A slow crank needs its output shaft, 500 a year. It turns through 150 degrees with up to 9 N m, while a fixed 8 mm spindle runs right through it, guided at the front by a bush 10 mm outside and 8 long. From the front end, the shaft carries a crank hub of 16 mm bore at 0 to 24 mm; 17 x 30 x 7 bearings at 42 to 49 and 82 to 89; a 17 mm bore worm wheel at 54 to 68, followed by a spacer up to the rear bearing; a 14 mm bore cam at 91.5 to 101.5; and an angle sensor with a 14 mm D bore, flat 6 mm from the axis, at 102 to 110.5. Hub and wheel use 5 x 5 x 12 keys centred at 16 and 61 mm, in line with the D's flat. An M5 set screw in the hub presses on the hub's key, 14 mm from the front end. The crank's 81 N acts 55 mm in front; the bush takes 230 N.

Everything must sit concentric round a spindle that stands still, so I turn one hollow shaft from C45, 110 mm long, and grind its seats.

The bore is 8.4 mm, clear of the spindle, and opens to 10 mm over the first 8 mm for the bush. Diameters step from 16 to 17, to a 21 mm collar, back to 17 and down to 14. The collar lies at 49 to 54 mm: the front bearing stops on one side, the wheel on the other.

At the front bearing, bending is 81 x 101 + 230 x 41 = 17,600 N mm, only 39 MPa. The tight place is the hub's keyway. At 3 mm deep it leaves 0.8 mm above the bore, so the keyway is milled with care for depth. The wheel's leaves 1.3 mm. The hub's set screw presses its key onto the 0.8 mm floor. At a usual 4 N m it pushes with 4,000 / (0.2 x 5) = 4,000 N, and the floor, taken as a beam 5 mm across and 12 mm wide, held at both sides, sees 4,000 x 5 / 12 / (12 x 1.63² / 6) = 314 MPa at its sides, where the round bore leaves 1.63 mm, and 4,000 x 5 / 24 / (12 x 0.8² / 6) = 650 MPa in its middle, past C45's yield. So I set that screw's torque at 1 N m at most, which makes 160 MPa, and thread locker keeps it there. The key carries the crank's torque; the screw only keeps the hub from sliding along the shaft, and its 1,000 N still grips with about 2 x 0.15 x 1,000 = 300 N. A flat 6 mm from the axis runs along the tail for the sensor and the cam's set screw.

The model, in CadQuery:

```python
"""Output shaft, along z toward the back; its front end is at z = -14, so a place from the front end is z + 14."""

import cadquery as cq

HUB_Y = -14
HUB_L = 24
HUB_BORE = 16
SHEET_T = 3
WALL_Y = 24
WORM_Y = 47
MAIN_BEARING, MAIN_BEARINGS = (17, 30, 7), (28, 68)  # 6903
SEAT_GRIP, SLIP = 0.009, 0.03  # shafts over a bearing's bore (k5), and under a hub's
WHEEL_W = 14
KEY = (12, 5)
KEY_DEPTH = 3
WHEEL_Y = WORM_Y - WHEEL_W / 2
CASE_Y = WALL_Y + SHEET_T
CASE_L = 35
LID_T = 15
LID_Y = CASE_Y + CASE_L
BACK_Y = LID_Y + LID_T
SHAFT_COLLAR, SHAFT_TAIL, SHAFT_FLAT, SHAFT_BORE, SHAFT_END_Y, BUSH = 21, 14, 6, 8.4, 96, (8, 10, 8)
HUB_KEY_Y = 2
CAM_Y = BACK_Y + 0.5
X = cq.Vector(1, 0, 0)
Z = cq.Vector(0, 0, 1)


def lathe(*points):
    """A round piece about z, from its half section's (diameter, z) or (diameter, z, chamfer)."""
    spots, out = [cq.Vector(p[0] / 2, p[1], 0) for p in points], []
    for k, p in enumerate(points):
        near = (spots[k - 1], spots[(k + 1) % len(spots)])
        out += [spots[k] + (n - spots[k]).normalized() * p[2] for n in near] if len(p) > 2 else [spots[k]]
    return cq.Workplane("XZ").polyline(out).close().revolve(360, (0, 0, 0), (0, 1, 0))


KEYWAYS, SHAFT_FLAT_Y = ((MAIN_BEARING[0], WORM_Y), (HUB_BORE, HUB_KEY_Y)), CAM_Y + 2


def shaft_profile(stock=0):
    """Its outside, as diameters along the axis; stock is left on what is ground."""
    seat, hub, tail = MAIN_BEARING[0] + SEAT_GRIP + stock, HUB_BORE - SLIP + stock, SHAFT_TAIL - SLIP + stock
    collar = MAIN_BEARINGS[0] + MAIN_BEARING[2]
    return [(hub, HUB_Y, 0.5), (hub, HUB_Y + HUB_L), (seat, HUB_Y + HUB_L, 0.3), (seat, collar), (SHAFT_COLLAR, collar),
            (SHAFT_COLLAR, WHEEL_Y), (seat, WHEEL_Y), (seat, CAM_Y, 0.5), (tail, CAM_Y), (tail, SHAFT_END_Y, 0.5)]


shaft = lathe((BUSH[1], HUB_Y, 0.3), *shaft_profile(), (SHAFT_BORE, SHAFT_END_Y), (SHAFT_BORE, HUB_Y + BUSH[2]), (BUSH[1], HUB_Y + BUSH[2]))
for d, y in KEYWAYS:  # the hub's leaves 0.8 over the bore, so the set screw on its key gets 1 N m at most
    keyway = cq.Workplane(cq.Plane((d / 2 - KEY_DEPTH, 0, y), Z, X)).slot2D(*KEY).extrude(KEY[1])
    shaft = shaft.cut(keyway)
flat = cq.Workplane("XY").box(4, SHAFT_TAIL, 30, centered=(False, True, False))
shaft = shaft.cut(flat.translate((SHAFT_FLAT, 0, SHAFT_FLAT_Y)))  # for cam and potentiometer

result = shaft
```
